The right-hand lift rod of a 3D printer needs its upper end held to the portal. Positions: out from the machine's middle, ahead of the rod's axis, up from the floor.

- Rod: 8 mm, 181 out, ending 368 up. A clamp block, 22 x 14 x 8 mm, grips it; its top face is 368 up, with M3 threads 7.5 ahead of and behind the rod.
- Portal: rear face 31 ahead, M3 threads 157 and 189 out, 324 and 353 up, screwed from behind. Its side wall's inner face is 198 out, its top 370 up.
- A lead screw 158 out ends 364 up and must stay free.
- The beam rises to 360 up, between 143 and 194 out and up to 17 ahead; keep out of its way.
- Loads at the rod: 22 N sideways, 5 N fore and aft.
- It goes on after the rod and comes off to free the beam.
- Yearly number: 20,000.

Both loads lie level, so a level plate takes them in its own plane, where sheet is stiff. The bracket is that plate, 368 to 370 mm up, with a leg bent down in front against the portal. It is stamped from 2 mm steel DC01 and powder coated.

The plate lies on the clamp block and above the lead screw's end, which keeps 4 mm of air. Two 3.4 mm holes take the block's screws from above, so block and bracket lift off together.

The front leg reaches down to 310 mm, past all four portal screws. The 22 N acts about 30 mm behind the leg and tries to turn the bracket. The screws' 32 mm spacing holds that with about 21 N a side.

A lip 11 mm deep is bent down along the outer edge and stiffens the plate. It stays 0.3 mm inside the portal's wall, so the bracket drops in without scraping the paint.

CAD program (build123d, mm):

```python
"""Right Z top bracket."""

import math
from build123d import *

THICK = 2
M3_CLEAR = 3.4
HOLDER_PITCH = 15
FACE_X = 31
SIDE_Y = 200
PORTAL_TOP = 370
Z_ROD_Y = 181
TOP_HOLES = [(y, z) for y in (157, 189) for z in (324, 353)]
X, Y, Z = Vector(1, 0, 0), Vector(0, 1, 0), Vector(0, 0, 1)
SIDES = (-1, 1)
CUT = Mode.SUBTRACT


def pair(a, about=(0, 0)):
    return [(about[0] + i * a / 2, about[1]) for i in SIDES]


def outline(corners):
    """A sketch through corners (u, v) or (u, v, radius)."""
    with BuildSketch() as sketch:
        Polygon(*[c[:2] for c in corners], align=None)
        for c in corners:
            if len(c) > 2 and c[2]:
                fillet(sketch.vertices().sort_by_distance((*c[:2], 0))[0], c[2])
    return sketch.sketch


def circles(centres, d):
    with BuildSketch() as sketch:
        with Locations(*centres):
            Circle(d / 2)
    return sketch.sketch


def strip(line, t, radii=None):
    """The section of a bent sheet: t thick to the left of the line, with inside radii at its corners."""
    points = [Vector(*p) for p in line]
    ways = [(b - a).normalized() for a, b in zip(points, points[1:])]
    near, far = [], []
    for k, p in enumerate(points):
        before, after = ways[max(k - 1, 0)], ways[min(k, len(ways) - 1)]
        q = p + Z.cross(before + after) * (t / (1 + before.dot(after)))
        turn = before.cross(after).Z
        r = (radii[k - 1] if radii else t) if abs(turn) > 1e-9 else None
        near.append((p.X, p.Y, r and r + t * (turn > 0)))
        far.append((q.X, q.Y, r and r + t * (turn < 0)))
    return outline(near + far[::-1])


def along_x(sketch, start, end, mode=Mode.ADD, taper=0):
    """Extrudes a sketch in (y, z)."""
    return extrude(Plane.YZ.offset(start) * sketch, abs(end - start), dir=X * math.copysign(1, end - start), taper=taper, mode=mode)


def along_y(sketch, start, end, mode=Mode.ADD, taper=0):
    """Extrudes a sketch in (x, z)."""
    return extrude(Plane.XZ.offset(-start) * sketch, abs(end - start), dir=Y * math.copysign(1, end - start), taper=taper, mode=mode)


def along_z(sketch, start, end, mode=Mode.ADD, taper=0):
    """Extrudes a sketch in (x, y)."""
    return extrude(Plane.XY.offset(start) * sketch, abs(end - start), dir=Z * math.copysign(1, end - start), taper=taper, mode=mode)


def blank_corners(part, t, r):
    """The sharp corners of a sheet piece's outline that have room for a radius r."""
    corners = {}
    for face in part.faces().filter_by(GeomType.PLANE):
        rim = face.outer_wire().order_edges()
        for k, edge in enumerate(rim):
            if abs(edge.length - t) < 1e-4 and min(rim[k - 1].length, rim[(k + 1) % len(rim)].length) > 2 * r + 0.2:
                corners.setdefault(tuple(round(v, 2) for v in edge.center()), []).append(face.normal_at())
    sharp = {at for at, normals in corners.items() if len(normals) == 2 and normals[0].dot(normals[1]) < 0.99}
    return [edge for edge in part.edges() if tuple(round(v, 2) for v in edge.center()) in sharp]


top, rear, inner, bend, edge = PORTAL_TOP, -24, 145, FACE_X - 3 * THICK, SIDE_Y - THICK - 0.3
leg = (inner + 5, edge - 3 * THICK)
with BuildPart() as bracket:
    along_z(outline([(rear, inner, 8), (bend - 6, inner, 6), (bend, leg[0], 2), (bend + 1.5, leg[0]), (bend + 1.5, leg[1]), (bend - 2, leg[1], 1), (bend - 2, leg[1] + 1.5), (rear, leg[1] + 1.5)]), top - THICK, top)
    along_y(strip([(FACE_X, top - 9), (FACE_X, top), (bend + 1.5, top)], THICK), *leg)
    along_x(outline([(leg[0], top - 9), (leg[0], 310, 4), (leg[1] + 3, 310, 4), (leg[1] + 3, top - 12, 2), (leg[1], top - 9)]), FACE_X - THICK, FACE_X)
    along_x(strip([(edge, top - 11), (edge, top), (leg[1] + 1.5, top)], THICK), rear, bend - 2)
    fillet(blank_corners(bracket.part, THICK, 2), 2)
    along_z(circles(pair(HOLDER_PITCH, (0, Z_ROD_Y)), M3_CLEAR), top - THICK, top, CUT)
    along_x(circles(TOP_HOLES, M3_CLEAR), FACE_X - THICK, FACE_X, CUT)

result = bracket.part
```
